A silicone gripper lip, 31 mm wide, needs a stiffener moulded inside it, so that 2.9 N at its tip doesn't bend it. Heights count from the tip and depths from the gripping face: the lip fills depths 0 to 4 mm near the tip, leans back from about 9 mm up, and fills about 2.2 to 6.9 mm at 15 mm up, while an air chamber begins at 21.5 mm and needs some 3 mm of rubber below it. In the hot mould the stiffener hangs on three 1.1 mm pins, 3.6 mm above the tip, one in the middle and one 8.2 mm to each side; it must never work loose or cut the rubber over about a million swings, and 1,600 are required a year.

A flat strip would come out of the leaning lip, so the plate has a knee 9 mm above the tip and bends back by 18 degrees. The legs are 7.5 and 9.5 mm long, which puts the edges at 1.5 and about 18.6 mm, clear of tip and chamber. At 26 mm wide it has 2.5 mm of rubber at each side.

I use 1 mm stainless 304, laser cut and bent. The weakest section is the upper row of holes, 14 mm from the tip: 2.9 x 14.2 / 3.0 = 14 MPa, so fatigue is no concern.

Two things hold it in the rubber. It is primed, so the silicone bonds, and eight 2 mm holes let the rubber key through. Three 1.4 mm holes take the mould's pins with 0.3 mm of play. The outer corners are rounded to 1.5 mm and the whole plate is tumbled, so no edge starts a cut.

CAD program (FreeCAD, mm):

```python
"""Lip skeleton. x runs across the lip from its middle, y up from its tip, and z back from the lower leg's front, 1.9 mm behind the gripping face."""

import FreeCAD as App
import Part
from FreeCAD import Vector

SHRINK = 0.025  # of the silicone; the mould is cut larger by it
DOT_D = 1.1
PIN_DOTS = [(-8, 3.5), (0, 3.5), (8, 3.5)]
SKELETON_L = 26
SKELETON_T = 1
SKELETON_R = 1.5
LOWER_LEG, UPPER_LEG = 7.5, 9.5  # the upper leg ends 3 mm under the chamber
KNEE_Z, KNEE_R, KNEE_ANGLE = 9, 1, 18  # keeps it in the middle of the lip
KEY_D, KEY_YS, KEY_AT = 2, (-11, -4, 4, 11), 4.8  # the rubber keys through these holes
PIN_HOLE = DOT_D + 0.3
PIN_HOLES = [(y / (1 - SHRINK), z / (1 - SHRINK)) for y, z in PIN_DOTS]  # steel does not shrink: they have the pins' pitch in the mould


def skeleton_leg(place, length):
    """One leg of the skeleton with its key holes, from the knee outward."""
    leg = Part.makeBox(SKELETON_L, length, SKELETON_T, Vector(-SKELETON_L / 2, 0, 0))
    corners = [e for e in leg.Edges
               if abs(e.CenterOfMass.x) > SKELETON_L / 2 - 0.01 and e.CenterOfMass.y > length - 0.01]
    leg = leg.makeFillet(SKELETON_R, corners)
    leg = leg.cut([Part.makeCylinder(KEY_D / 2, SKELETON_T + 2, Vector(y, KEY_AT, -1)) for y in KEY_YS])
    return leg.transformed(place.toMatrix())


outer = KNEE_R + SKELETON_T
lower = skeleton_leg(App.Placement(Vector(0, KNEE_Z, 0), App.Rotation(Vector(0, 0, 1), 180)), LOWER_LEG)
knee_face = max(lower.Faces, key=lambda f: f.CenterOfMass.y)
knee = knee_face.revolve(Vector(0, KNEE_Z, outer), Vector(1, 0, 0), KNEE_ANGLE)
upper = skeleton_leg(
    App.Placement(Vector(0, KNEE_Z, outer), App.Rotation(Vector(1, 0, 0), KNEE_ANGLE))
    * App.Placement(Vector(0, 0, -outer), App.Rotation()),
    UPPER_LEG,
)
plate = lower.fuse([knee, upper]).removeSplitter()
plate = plate.cut([Part.makeCylinder(PIN_HOLE / 2, SKELETON_T + 2, Vector(x, y, -1)) for x, y in PIN_HOLES])

result = plate
Part.show(result)
```
